The front of a 57 kg pump stands on a bracket whose flat underside is 50.8 mm above the skid. Fill that gap with a foot, 400 a year.

Datum: the skid's surface, midway between its two 12 mm anchor bolts, which stand 191 mm apart across the pump. The bracket is 124 mm wide, centred on the same line, and has holes for two 7/16 bolts 86 mm apart, also in line with the anchors. Along the pump you have 45 mm in front of the anchors' line before you meet the suction pipework.

Take the pump's whole weight, say 600 N, on this foot, with constant shaking. It gets hosed down with slurry about. All four fastenings must be reachable with an ordinary socket spanner, and the anchors must come undone with the pump in place.

A stock rectangular tube already has the right height: 3 x 2 inch, or 76.2 x 50.8 mm, with a 6.35 mm wall. Mild steel, sawn to 260 mm, drilled and painted, needs no welding or bending. Laid flat, it reaches 38 mm in front of the anchors' line.

Closed tube hides its bolts, so each hole has a 34 mm opening opposite for a socket. For the anchors, 13 mm holes go through the bottom wall and the openings through the top. For the bracket it is the other way round: 12 mm holes above, openings below. Those bolts go in from underneath before the foot is set on the skid.

The anchors' openings start 78.5 mm from the middle, while the bracket ends at 62 mm. The anchors can therefore be undone with the pump standing. Under 600 N the tube simply rests on the skid, and the thick wall serves mainly to keep the bolted faces flat.

The part in OpenSCAD (millimetres):

```openscad
/*
Foot. 3 x 2 x 1/4 inch tube; each bolt hole has a spanner hole opposite.

The origin is the tube's centre, 25.4 mm above the skid; y runs across the pump and z up.
*/

$fn = 96;

CLEAR_UNC_7_16 = 12;
FOOT_L = 260;
FOOT_W = 76.2;
FOOT_H = 50.8;
FOOT_WALL = 6.35;
FOOT_R = 12.7;
FOOT_BOLTS = 86;
ACCESS_D = 34;
FOOT_HOLE_ROWS = [[191, ACCESS_D, 13], [FOOT_BOLTS, CLEAR_UNC_7_16, ACCESS_D]]; // distance apart, upper and lower hole

module rounded_rect(w, h, r) {
    offset(r = r)
        square([w - 2 * r, h - 2 * r], center = true);
}

module tube() {
    rotate([90, 0, 0])
        linear_extrude(height = FOOT_L, center = true)
            difference() {
                rounded_rect(FOOT_W, FOOT_H, FOOT_R);
                rounded_rect(FOOT_W - 2 * FOOT_WALL, FOOT_H - 2 * FOOT_WALL, FOOT_R - FOOT_WALL);
            }
}

module foot() {
    difference() {
        tube();
        for (row = FOOT_HOLE_ROWS, side = [1, -1])
            translate([0, side * row[0] / 2, 0]) {
                cylinder(h = FOOT_H, d = row[1]);
                translate([0, 0, -FOOT_H])
                    cylinder(h = FOOT_H, d = row[2]);
            }
    }
}

foot();
```
